This is the middle body of an 80 mm square servo motor, 109.5 mm long; 200,000 are needed a year. Measured from its front end and seen from behind, it holds a steel stator ring, 74.09 mm across and with a groove 3.05 mm wide and 1.5 mm deep along its top, from 17 to 57 mm, against 8.37 N m and at up to 100 °C. End shields with O-rings enter 5.5 mm in front and 7 mm behind, each held by four M4 screws at (21.5, 35.5) and its quarter turns. M6 mounting screws on a 90 mm circle, with 12 mm washers, are tightened from behind along the body. A power plug on top, with a gasket whose bead seals inside its two outer screws, needs M2 threads at 61.5 mm, 20.5 left and 12.5 right of the middle; its socket needs two more at 63.8 mm, 1.4 and 11 left. Five leads rise behind the stator into that plug, and an M3 earth screw takes a ring lug in front of the socket.

The section is constant, so 6061-T6 is extruded and only bores, threads and slot are cut. The stator's bore is 74 mm, which gives 0.09 mm of grip. It ends at a 0.3 mm shoulder, because the rear bore is 73.4 mm; both can thus be bored from the front in one set-up, and the shields stand in line.

Heat takes most of the grip away. A 3 mm hole over the stack therefore admits a pin, which bears 8.37 / 0.037 = 226 N.

The wall is 3 mm thick, and 1.9 mm in the corners. Each corner is relieved 25 mm from the middle planes with an 8.5 mm radius, which leaves 6.1 mm round the mounting screw's axis for a 12 mm washer.

Leads rise through a 20.4 × 6.4 mm slot. The earth thread stands 11.4 mm off the middle, where the wall is 4.8 mm thick and a short screw stays off the stator. The plug's outer M2 holes are blind, so they cannot leak. Both bores open with a slim lead-in for the O-rings.

The part in CadQuery (millimetres):

```python
"""Housing."""

from math import cos, radians, sin, tan
import cadquery as cq

FRAME = 80
FLANGE_T = 7.5
PLAIN_LENGTH, BRAKE_SECTION = 107.3, 34.2
LENGTH = PLAIN_LENGTH + BRAKE_SECTION
COVER_L, SHIELD_T = 19.3, 5.2
COVER_AT = LENGTH - COVER_L
SHIELD_AT = COVER_AT - SHIELD_T
HOUSING_L = SHIELD_AT - FLANGE_T
LAND, RELIEF_R, EDGE_R = 25, 8.5, 3  # half width of the flat sides; the corners are relieved for M6 bolts with ISO 7089 washers
TIE = (21.5, 35.5)  # the body screws stand in a pinwheel, one beside each corner
TIE_D = 4
TIE_DEPTH = 13
TIE_DRILL_L = 15.5
PITCH = {2: 0.4, 3: 0.5, 4: 0.7, 6: 1, 10: 1}
STATOR_D = 74
REAR_BORE = 73.4
STACK_L = 40
STACK_AT = 24.5
STACK_END = STACK_AT + STACK_L
STATOR_PIN_D = 3
STATOR_PIN_AT = 61
GASKET_FITTED = 0.8
POWER = dict(
    at=(4, 69, FRAME + GASKET_FITTED),
    screws=[(-16.5, 0), (16.5, 0)],
    socket_screws=[(-2.6, 2.3), (7, 2.3)], slot=(20.4, 6.4, 8.7),
)
EARTH = (7.4, -8.3)
M2_DEPTH = 3.6
M2_DRILL_L = 4.2
THROUGH_WALL = 7


def turned(point, angle):
    """A point of the XY plane, turned about Z."""
    x, y, a = *point, radians(angle)
    return x * cos(a) - y * sin(a), x * sin(a) + y * cos(a)


def pattern(point, count=4, start=0):
    return [turned(point, start + k * 360 / count) for k in range(count)]


def revolved(points):
    """The solid of revolution about Z of a half section through (radius, z) points."""
    return cq.Workplane("XZ").polyline(points).close().revolve(360, (0, 0, 0), (0, 1, 0))


def slope(height, angle):
    return height * tan(radians(angle))


def tap_drill(d):
    return d - PITCH[d]


def tapped_hole(d, thread_l, drill_l):
    """A blind tapped hole that goes down from z = 0."""
    core = tap_drill(d) / 2
    return revolved([(0, 0), (d / 2, 0), (d / 2, -thread_l), (core, -thread_l), (core, -drill_l), (0, -drill_l - slope(core, 31))])


def on_top(plug, point, start):
    """Where a point of a plug's plan lies on top of a piece that starts at that station: X and Z."""
    return -plug["at"][0] - point[0], plug["at"][1] + point[1] - start


def top_plane(height):
    """A plane on top of the body, whose x and y are a piece's X and -Z."""
    return cq.Plane(origin=(0, height, 0), xDir=(1, 0, 0), normal=(0, 1, 0))


BORE_LEAD = (0.5, 0.87)  # 30 degree lead-in for the O-rings: across, along
BLIND_M2 = tapped_hole(2, M2_DEPTH, M2_DRILL_L)


def under_power_plug(*points):
    """Points of the power plug's plan, on the housing's top plane."""
    return [(x, -z) for x, z in (on_top(POWER, point, FLANGE_T) for point in points)]


(across, along), port = BORE_LEAD, tapped_hole(TIE_D, TIE_DEPTH, TIE_DRILL_L)
housing = (
    cq.Workplane("XY")
    .rect(FRAME, 2 * LAND)
    .extrude(HOUSING_L)
    .union(cq.Workplane("XY").rect(2 * LAND, FRAME).extrude(HOUSING_L))
    .edges("|Z and (>X or <X or >Y or <Y)")
    .fillet(EDGE_R)
    .edges("|Z")
    .edges(cq.selectors.BoxSelector((-LAND - 1, -LAND - 1, 0), (LAND + 1, LAND + 1, HOUSING_L)))
    .fillet(RELIEF_R)
)

# The stator's seat ends at a shoulder
housing = housing.cut(revolved([
    (0, 0), (STATOR_D / 2 + across, 0), (STATOR_D / 2, along), (STATOR_D / 2, STACK_END - FLANGE_T), (REAR_BORE / 2, STACK_END - FLANGE_T),
    (REAR_BORE / 2, HOUSING_L - along), (REAR_BORE / 2 + across, HOUSING_L), (0, HOUSING_L)]))

# Screw ports are drilled and tapped in both ends
front_port = port.rotate((0, 0, 0), (1, 0, 0), 180)
for x, y in pattern(TIE):
    housing = housing.cut(front_port.translate((x, y, 0))).cut(port.translate((x, y, HOUSING_L)))

# Lead slot, tapped holes and the hole of the stator's pin lie under the power plug; the holes outside the gasket's bead stay blind
length, width, offset = POWER["slot"]
top = cq.Workplane(top_plane(FRAME / 2))
housing = (
    housing
    .cut(top.pushPoints(under_power_plug((0, offset))).slot2D(length, width).extrude(-THROUGH_WALL))
    .cut(top.pushPoints(under_power_plug(*POWER["socket_screws"])).circle(2 / 2).extrude(-THROUGH_WALL))
    .cut(top.pushPoints(under_power_plug(EARTH)).circle(3 / 2).extrude(-THROUGH_WALL))
    .cut(top.pushPoints([(0, FLANGE_T - STATOR_PIN_AT)]).circle(STATOR_PIN_D / 2).extrude(-THROUGH_WALL))
    .cut(top.pushPoints(under_power_plug(*POWER["screws"])).eachpoint(lambda loc: BLIND_M2.val().moved(loc), True))
)

result = housing
```
